A small servo joint turns in a fork. The servo's shaft holds one arm, and this pin is the bearing for the other.
- Datum: the joint's axis is z, with z = 0 at the servo holder's underside. The pin enters from below.
- The fork's arm lies between z = −6 and −3 mm and has a 7.3 mm hole, bevelled 0.4 mm deep at its lower mouth. It swings ±90° about the pin.
- The holder has a boss from z = 0 to 6.3 mm with a 6.3 mm hole, bevelled at its mouth. The room above ends at z = 8 mm.
- Side load: about 14 N in walking, and up to 100 N when a joint stalls.
- It is pushed in by hand after the fork is in place, and must stay in without a further part.
- For repair, the fork can be lifted 3 mm once its screw is out. Pliers should then be able to draw the pin.
- It runs dry, indoors. 36,000 a year are needed.

The pin has to bear sideways and snap lengthwise, and a shank slit into plain snap fingers would do the first badly. So the two jobs have separate pieces of the shank. The closed shank runs on as two stiff lands, tied by a 1.5 mm web across the bore, so that the full length of the boss takes the side load. Two fingers, 2.6 mm wide, stand between them and only hold the pin in.

Each finger's barb must bend 0.3 mm to pass the hole. Over a free length of 4.2 mm and a thickness of 1 mm this is about 2.5% strain. Acetal stands that, and it also slides dry on the fork. The barbs have ramps on both sides, so pliers can pull them back through.

The journal is 7 mm in diameter and ends flush with the arm. When the fork is lifted, 3 mm stands out to be gripped. The bevel leaves 2.6 mm of the arm's hole to bear, so at 100 N the arm presses on it with 100 / (7 × 2.6) = 5.5 MPa. The step down to the 6.2 mm shank stops the pin at the bevelled mouth of the boss.

The model, in build123d:

```python
"""Pivot pin. It goes in last, so that the fork (BRACKET in the names below) need not be sprung over the servo's shaft. Its shank and two lands bear over the whole boss, and two fingers with ramped barbs keep it in.
With the fork's screw out the fork lifts, the pin's end stands 3 proud of the arm, and pliers pull it"""

import math
from build123d import *

DRAFT, FIT_DRAFT = 1, 0.6
WALL = 2
PIVOT_D, PIVOT_SHANK, PIVOT_BORE, PIVOT_BOSS, PIVOT_TIP, PIVOT_BARB = 7, 6.2, 4, 6.3, 7.8, 0.35
FINGER_ROOT, FINGER_WIDE, FINGER_GAP, BARB_ROOM = 2.6, 2.6, 4.2, 0.2
GUIDE_APEX, GUIDE_FLANK, GUIDE_WEB = 1.2, 30, 1.5
BRACKET_LOW = -6


def lean(height, draft=DRAFT):
    return abs(height) * math.tan(math.radians(draft))


def oblong(wide, deep, corner, z, at=(0, 0)):
    with BuildSketch(Plane.XY.offset(z)) as outline:
        with Locations(at):
            RectangleRounded(wide, deep, corner) if corner else Rectangle(wide, deep)
    return outline.sketch


def polygon(points, plane=Plane.XY):
    with BuildSketch(plane) as outline:
        with BuildLine():
            Polyline(*points, close=True)
        make_face()
    return outline.sketch


def both_sides(half):
    """An outline that is symmetric in its first coordinate."""
    return [*half, *((-u, v) for u, v in reversed(half))]


def pad(wide, deep, corner, z0, z1, at=(0, 0), draft=DRAFT, mode=Mode.ADD):
    """A block or pocket that has its size at z0 and narrows by the draft toward z1."""
    k = lean(z1 - z0, draft)
    ends = [oblong(wide, deep, corner, z0, at), oblong(wide - 2 * k, deep - 2 * k, corner and max(corner - k, 0.2), z1, at)]
    return loft(ends, ruled=True, mode=mode) if draft else extrude(ends[0], z1 - z0, dir=(0, 0, 1), mode=mode)


def pocket(wide, deep, corner, z0, z1, at=(0, 0), draft=DRAFT):
    return pad(wide, deep, corner, z0, z1, at, draft, Mode.SUBTRACT)


def row(count, pitch):
    return [(k - (count - 1) / 2) * pitch for k in range(count)]


journal, shank, bore, catch = PIVOT_D / 2, PIVOT_SHANK / 2, PIVOT_BORE / 2, PIVOT_BOSS + BARB_ROOM
tip, floor = PIVOT_TIP, BRACKET_LOW + WALL

def notch(z, side):
    """The V between the lands, in which a finger stands."""
    apex = GUIDE_APEX + lean(z - FINGER_ROOT, FIT_DRAFT)
    half = [(apex, 0), (apex + journal * math.tan(math.radians(GUIDE_FLANK)), journal)]
    return polygon([(side * x, y) for y, x in both_sides(half)], Plane.XY.offset(z))

with BuildPart() as pin:
    profile = [(0, BRACKET_LOW), (journal - 0.3, BRACKET_LOW), (journal, BRACKET_LOW + 0.3), (journal, 0), (shank, 0), (shank, catch), (shank + PIVOT_BARB, catch + PIVOT_BARB),
               (shank + PIVOT_BARB, catch + 0.6), (shank - 0.15, tip), (bore, tip), (bore - lean(tip - floor), floor), (0, floor)]
    revolve(polygon(profile, Plane.XZ), Axis.Z)
    pocket(FINGER_GAP + 0.2, 2 * PIVOT_D, 0, tip, FINGER_ROOT)
    for y in row(2, FINGER_WIDE + PIVOT_D):
        pocket(2 * PIVOT_D, PIVOT_D, 0, tip, FINGER_ROOT, (0, y))
    # The lands run on between the fingers to the tip, and a web across the bore ties them
    with BuildPart():
        ring = [(bore - lean(tip - FINGER_ROOT), FINGER_ROOT), (shank, FINGER_ROOT), (shank, catch + 0.6), (shank - 0.4, tip), (bore, tip)]
        revolve(polygon(ring, Plane.XZ), Axis.Z)
        for side in (-1, 1):
            loft([notch(z, side) for z in (FINGER_ROOT, tip)], ruled=True, mode=Mode.SUBTRACT)
    pad(GUIDE_WEB, PIVOT_BORE + 0.6, 0, floor, tip, draft=FIT_DRAFT)

result = pin.part
```
